This foot carries a robot arm on a pedestal and takes in its power cable; 600 are needed a year, for indoor use at IP54. Measure from the centre of the mounting face, with x toward the cable. The pedestal has four M10 bolts at 45° to x and two 8 mm dowels at 90° to x, all on Ø185. The arm's Ø141.94 flange enters 11 mm from the top edge at 62 mm height. Its ten M6 screws lie on Ø126 at ±36, 62, 88, 114 and 140° and reach 14 mm into the foot; a Ø4 locating screw enters along x, 6.3 mm below the edge. The power inlet has a Ø22 body, four M3 screws on a 26 mm square and its axis at 26.5 mm height. A Ø164 x 2 mm cover with eight M3 screws on Ø154 closes the underside. The arm can twist or tip the foot with 535 N m.

The foot must spread 535 N m to four bolts: 535 / 0.185 = 2.9 kN on the worst one. A Ø218 flange, 20 mm thick, leaves 17 mm under the bolt heads.

A356 is sand-cast upright on one core. The neck drafts by 1.2° and meets the flange in a 4 mm fillet. Both ends are then turned, so the Ø142 socket and the mounting face run true.

Below the socket the bore narrows to Ø108. This leaves a thick ring for the M6 threads, whose holes are drilled 18 mm deep. The wider Ø134 wire room stops at 31.5 mm height, 1.5 mm short of them.

The inlet sits on a boss 46 mm high that ends at x = 106 mm, inside the flange's edge and between the pedestal bolts. O-ring grooves seal inlet and cover. The cover's recess is 4.5 mm deep, so its button-head screws stay clear of the pedestal.

The model, in CadQuery:

```python
"""Base."""

from math import cos, radians, sin, tan
import cadquery as cq

SHOULDER_HEIGHT = 163
CORD, GLAND_W, GLAND_DEPTH = 1.5, 2.1, 1.2  # every O-ring, and its groove
LEAD_IN = 0.5
PITCH = {2.5: 0.45, 3: 0.5, 4: 0.7, 5: 0.8, 6: 1, 8: 1.25}
TAP_DRILL = {2.5: 2.05, 3: 2.5, 4: 3.3, 5: 4.2, 6: 5}
WASHER = {3: (7, 0.5), 4: (9, 0.8), 6: (12, 1.6)}  # ISO 10644, captive on a hexagon screw: diameter, thickness
COUPLING_ANGLES = sorted(side * (36 + 26 * k) % 360 for side in (1, -1) for k in range(5))
SHOULDER_D = 4
SHOULDER_L = 6
LOCATING_FLOAT = 0.4  # to each side along the axis, in the slot of the skirt
SPOT_D, SPOT_DEPTH = 6.5, 0.5

# the large joint module
NECK_D = 150.6  # side port, nose and rings
OUT = 101  # to the edge of the next link
SKIRT = 11
COUPLING_CIRCLE = 126
COUPLING_SCREW = (6, 25)
GEAR_D = 142
SINK = WASHER[COUPLING_SCREW[0]][1]  # of a flange's keyhole face: the washers end flush with the port's edge
Z_LOCATING = -(SKIRT + SINK) / 2  # from that edge
COUPLING_GRIP = COUPLING_SCREW[1] - SKIRT

BASE_D, BASE_T, BASE_CIRCLE = 218, 20, 185
BASE_H = SHOULDER_HEIGHT - OUT
BASE_BOLT, BASE_SPOT, BASE_UNDER_HEAD, BASE_DOWEL, DOWEL_MOUTH = 11, 18, 17, 8, 1
BASE_DRAFT, BASE_FILLET = 1.2, 4
BOSS_W, BOSS_H, BOSS_END, BOSS_ROUND, BOSS_BLEND = 40, 46, 107, 4, 3
BASE_ROOM_D, BASE_ROOM_H, BASE_THROAT_D = 134, 31.5, 108
ROOM_CHAMFER = 6
COVER_D, COVER_T, COVER_RECESS, COVER_CIRCLE = 164, 2, 4.5, 154
COVER_ANGLES = [22.5 + 45 * k for k in range(8)]
COVER_O_RING, INLET_O_RING = 140, 26
INLET_Z = 26.5
INLET_D = 22
INLET_FLANGE_T = 2
INLET_SCREWS = 26


def on_circle(d, angles):
    """Places on a bolt circle."""
    return [(d / 2 * cos(radians(a)), d / 2 * sin(radians(a))) for a in angles]


def tap_depths(m, grip):
    """Depth of the thread and of the drilled hole, for a screw that goes in by grip."""
    return grip + 2 * PITCH[m], grip + 4 * PITCH[m]


def tapped(body, face, places, m, grip):
    """Cuts blind tapped holes, each along -z of its place."""
    thread, drilled = tap_depths(m, grip)
    return body.copyWorkplane(face).pushPoints(places).cboreHole(TAP_DRILL[m], m, thread, drilled)


def gland(body, face, bore):
    """Cuts the groove of an O-ring into the face that lies on z = 0 of its place."""
    inside, outside = bore + CORD - GLAND_W, bore + CORD + GLAND_W
    return body.copyWorkplane(face).circle(outside / 2).circle(inside / 2).cutBlind(-GLAND_DEPTH)


def cut_port(body):
    """Machines a port: the seat for a keyhole flange, ten tapped holes, and the slot of the locating screw."""
    floor = BASE_H - SKIRT
    seat = (
        cq.Workplane("XZ")
        .polyline([(0, BASE_H), (GEAR_D / 2 + LEAD_IN, BASE_H), (GEAR_D / 2, BASE_H - LEAD_IN), (GEAR_D / 2, floor), (0, floor)])
        .close()
        .revolve()
    )
    body = body.cut(seat)
    body = tapped(body, cq.Workplane("XY", origin=(0, 0, floor)), on_circle(COUPLING_CIRCLE, COUPLING_ANGLES),
                  COUPLING_SCREW[0], COUPLING_GRIP)
    # the locating screw sets only the angle: its slot lets the flange go down on the port's floor
    locating = cq.Workplane("YZ", origin=(NECK_D / 2 - SPOT_DEPTH, 0, BASE_H + Z_LOCATING))
    body = body.copyWorkplane(locating).slot2D(2 * LOCATING_FLOAT + SHOULDER_D, SHOULDER_D, 90).cutBlind(-SHOULDER_L)
    return body.copyWorkplane(locating).circle(SPOT_D / 2).cutBlind(SPOT_D)


def base_blank():
    """The outside of the base."""
    neck = NECK_D / 2 + (BASE_H - BASE_T) * tan(radians(BASE_DRAFT))
    blank = (
        cq.Workplane("XZ")
        .polyline([(0, 0), (BASE_D, 0), (BASE_D, BASE_T), (neck, BASE_T), (NECK_D / 2, BASE_H), (0, BASE_H)])
        .close()
        .revolve()
        .rotate((0, 0, 0), (0, 0, 1), 180)
        .edges(cq.selectors.RadiusNthSelector(1))
        .fillet(BASE_FILLET)
    )
    boss = (
        cq.Workplane("XY", origin=(BOSS_END - BOSS_W / 2, 0, BASE_T - 1))
        .rect(BOSS_W, BOSS_W + 1)
        .extrude(BOSS_H - BASE_T + 1, taper=BASE_DRAFT)
        .faces(">Z")
        .edges("|X")
        .fillet(BOSS_ROUND)
    )
    # the boss blends into the neck and the flange, and the blend runs out at the rim
    blank = (
        blank.union(boss)
        .edges()
        .filter(lambda e: e.Center().x > 70 and (e.Center().x < 80 or e.Center().z < BASE_T + 0.1))
        .filter(lambda e: e.Center().z > BASE_T - 0.1)
        .fillet(BOSS_BLEND)
    )
    rim = cq.Workplane("XY").circle(BASE_D / 2).extrude(2 * BASE_H).rotate((0, 0, 0), (0, 0, 1), 180)
    return blank.intersect(rim)


inlet = cq.Workplane("YZ", origin=(BOSS_END - 1, 0, INLET_Z))
flange = cq.Workplane("XY", origin=(0, 0, BASE_T))
recess = cq.Workplane(cq.Plane((0, 0, COVER_RECESS), (1, 0, 0), (0, 0, -1)))

part = base_blank().cut(
    cq.Workplane("YZ", origin=(BOSS_END - 1, 0, INLET_Z)).rect(2 * BASE_D, 2 * BASE_D).extrude(BASE_T)
)
room = (
    cq.Workplane("XZ")
    .polyline([
        (0, 0),
        (COVER_D / 2 + 0.5, 0),
        (COVER_D / 2 + 0.5, COVER_RECESS),
        (BASE_ROOM_D / 2, COVER_RECESS),
        (BASE_ROOM_D / 2, BASE_ROOM_H - ROOM_CHAMFER),
        (BASE_ROOM_D / 2 - ROOM_CHAMFER, BASE_ROOM_H),
        (BASE_THROAT_D / 2, BASE_ROOM_H),
        (BASE_THROAT_D / 2, BASE_H),
        (0, BASE_H),
    ])
    .close()
    .revolve()
)
part = cut_port(part.cut(room))
part = (
    part.copyWorkplane(flange)
    .pushPoints(on_circle(BASE_CIRCLE, range(45, 360, 90)))
    .cboreHole(BASE_BOLT, BASE_SPOT, BASE_T - BASE_UNDER_HEAD)
)
part = (
    part.copyWorkplane(flange)
    .pushPoints(on_circle(BASE_CIRCLE, (90, 270)))
    .cskHole(BASE_DOWEL, BASE_DOWEL + 2 * DOWEL_MOUTH, 90)
)
part = tapped(part, recess, on_circle(COVER_CIRCLE, COVER_ANGLES), 3, 8 - COVER_T)
part = part.copyWorkplane(inlet).hole(INLET_D + 0.5, BOSS_END - BASE_THROAT_D / 2 + 2)
inlet_screws = [(x * INLET_SCREWS / 2, y * INLET_SCREWS / 2) for x in (-1, 1) for y in (-1, 1)]
part = tapped(part, inlet, inlet_screws, 3, 8 - INLET_FLANGE_T)
part = gland(part, recess, COVER_O_RING)
part = gland(part, inlet, INLET_O_RING)

result = part
```
